The moving end of a robot's cable chain needs a support on the traverse carriage. The carriage has an upright steel frame, and the chain ends in front of it.

Positions, with z = 0 on the carriage's guide blocks, x = 0 at its drive pinion and y = 0 in the beam's middle:

- The frame's front face lies at y = -91. It can take press nuts.
- The chain's end bracket stands on the support at z = 117.2. It is 95 mm wide, centred on y = -150, with M4 screws at x = -10, y = -118.5 and -181.5.
- A cover's inner face lies at y = -212.
- The chain pulls with up to 100 N in any direction when the carriage starts or stops.

Make 400 a year. The place is dry but dusty.

A flat face out in front of an upright one calls for an angle: one piece of 3 mm steel, laser-cut, bent once and powder-coated.

The shelf is 76 mm wide and reaches to y = -200. That carries the whole width of the chain and stays 12 mm behind the cover. The leg hangs 34 mm down the frame and is held by two M5 screws, 50 mm apart, so a pull along the chain cannot turn it.

100 N down at the chain's middle acts about 59 mm from the frame: 5.9 N m on a section of 76 x 3 mm is about 50 MPa. Mild steel takes that with a good margin, so the shelf needs no gusset.

Two holes for M4 press nuts lie under the chain's foot. The screws then go in from above, while the chain's end is open.

The model, in CadQuery:

```python
"""Chain shelf."""

import math
import cadquery as cq

THIN = 1.9
THICK = 3.04
CLEAR = {3: 3.4, 4: 4.5, 5: 5.5, 6: 6.6, 8: 9, 12: 13.5, 16: 18}
PRESS_NUT = {4: (5.5, 7, 3.2), 5: (6.5, 8, 4)}
GUIDE_H = 28
SEAT_Z = 640
X_PINION = (1108, -27.5)
TRAY_Z = 552
X_CHAIN, X_CHAIN_RUNS = (46, 35, 95, 17), (10, 8, 9)
CHAIN_FOOT = 2.5
X_CHAIN_RISE = X_CHAIN[0] / math.tan(math.pi / 2 / X_CHAIN_RUNS[1])
X_CHAIN_PIN = cq.Vector(1075, -150, TRAY_Z + THIN + CHAIN_FOOT + X_CHAIN[1] / 2 + X_CHAIN_RISE)  # the pin at the moving end
CARRIAGE_Y = (-88, 80)
SHELF_X, SHELF_Y, SHELF_DROP, SHELF_SCREWS_X = (-24, 52), -200, 34, (-11, 39)
SHELF_Z = X_CHAIN_PIN.z - X_CHAIN[1] / 2 - CHAIN_FOOT - SEAT_Z - GUIDE_H


def chain_foot_holes(chain, pin):
    """Where the screws of the chain's moving end meet the shelf, in x and y of the carriage."""
    pitch, _, width, _ = chain
    x = pin.x + pitch / 2 - X_PINION[0]
    return [(x, pin.y + y) for y in (16 - width / 2, width / 2 - 16)]


FRAME_FRONT = CARRIAGE_Y[0] - THICK

leg, top = FRAME_FRONT - THICK, SHELF_Z - THICK
shelf = (
    cq.Workplane("YZ", origin=(SHELF_X[0], 0, 0))
    .polyline([
        (FRAME_FRONT, SHELF_Z - SHELF_DROP),
        (FRAME_FRONT, SHELF_Z),
        (SHELF_Y, SHELF_Z),
        (SHELF_Y, top),
        (leg, top),
        (leg, SHELF_Z - SHELF_DROP),
    ])
    .close()
    .extrude(SHELF_X[1] - SHELF_X[0])
    .edges("|X and >Y and >Z")
    .fillet(2 * THICK)
    .edges(cq.selectors.NearestToPointSelector((sum(SHELF_X) / 2, leg, top)))
    .fillet(THICK)
)

screw_holes = (
    cq.Workplane("XZ", origin=(0, FRAME_FRONT, 0))
    .pushPoints([(x, SHELF_Z - SHELF_DROP + 10) for x in SHELF_SCREWS_X])
    .circle(CLEAR[5] / 2)
    .extrude(THICK)
)

# For press nuts.
nut_holes = (
    cq.Workplane("XY", origin=(0, 0, SHELF_Z))
    .pushPoints(chain_foot_holes(X_CHAIN, X_CHAIN_PIN))
    .circle(PRESS_NUT[4][0] / 2)
    .extrude(-THICK)
)

result = shelf.cut(screw_holes).cut(nut_holes)
```
